Two heavy-duty connectors of size 10B bring power and signals into the cast base of a welding robot, and this part carries them and closes the opening behind them. From the opening's centre, the base offers a window 116 mm wide and 92 mm high and four M5 threads on 128 x 102 mm, in a flat face that ends 72.5 mm to each side, 64 mm above and 66 mm below. Each connector stands upright, needs a 35 x 65 mm cut-out and four M4 screws on 32 x 83 mm, and is 50 mm wide over its levers; people pull the plugs by hand in a dusty shop. Yearly need: 500.

Both connectors have to fit side by side with room for fingers at the levers, yet their screw tips must clear the edge of the window. I place them 37 mm to each side of the centre. That leaves 24 mm between the levers, and the tips clear the casting by 2.5 mm above and below.

The plate is 4 mm S235, laser-cut and powder-coated. At this thickness an M4 thread cut straight into it has more than five turns, so no nuts are needed inside the base, where nobody could hold them. The outline is 144 x 122 mm with 5 mm corners; it overlaps the window by 14 mm at the sides and 15 mm at top and bottom. Four 5.5 mm holes take the M5 screws.

The model, in FreeCAD:

```python
"""Rear panel."""

import FreeCAD as App
import Part
from FreeCAD import Vector

CLEARANCE = {2.5: 2.9, 3: 3.4, 4: 4.5, 5: 5.5, 6: 6.6, 8: 9, 12: 14}


def grid(long, wide):
    return [(i * long / 2, j * wide / 2) for i, j in ((1, 1), (-1, 1), (-1, -1), (1, -1))]


def block(u0, u1, v0, v1, r, height):
    """A plate on the XY plane with its upright edges rounded."""
    box = Part.makeBox(u1 - u0, v1 - v0, height, Vector(u0, v0, 0))
    upright = [e for e in box.Edges if e.BoundBox.ZLength > height / 2]
    return box.makeFillet(r, upright)


PANEL_SPOTS = grid(128, 102)
SOCKET_PLACES, SOCKET_SPOTS, SOCKET_CUT_OUT = (-37, 37), grid(32, 83), (35, 65)  # heavy-duty connectors of size 10B
PANEL_THICK = 4
SOCKET_HOLES = [(u + at, v) for at in SOCKET_PLACES for u, v in SOCKET_SPOTS]

t = PANEL_THICK
part = block(-72, 72, -61, 61, 5, t)

cutters = [Part.makeCylinder(CLEARANCE[5] / 2, t, Vector(u, v, 0)) for u, v in PANEL_SPOTS]
long, wide = SOCKET_CUT_OUT
for at in SOCKET_PLACES:
    cutters.append(block(at - long / 2, at + long / 2, -wide / 2, wide / 2, 2, t))
cutters += [Part.makeCylinder(4 / 2, t, Vector(u, v, 0)) for u, v in SOCKET_HOLES]

result = part.cut(cutters)
Part.show(result)
```
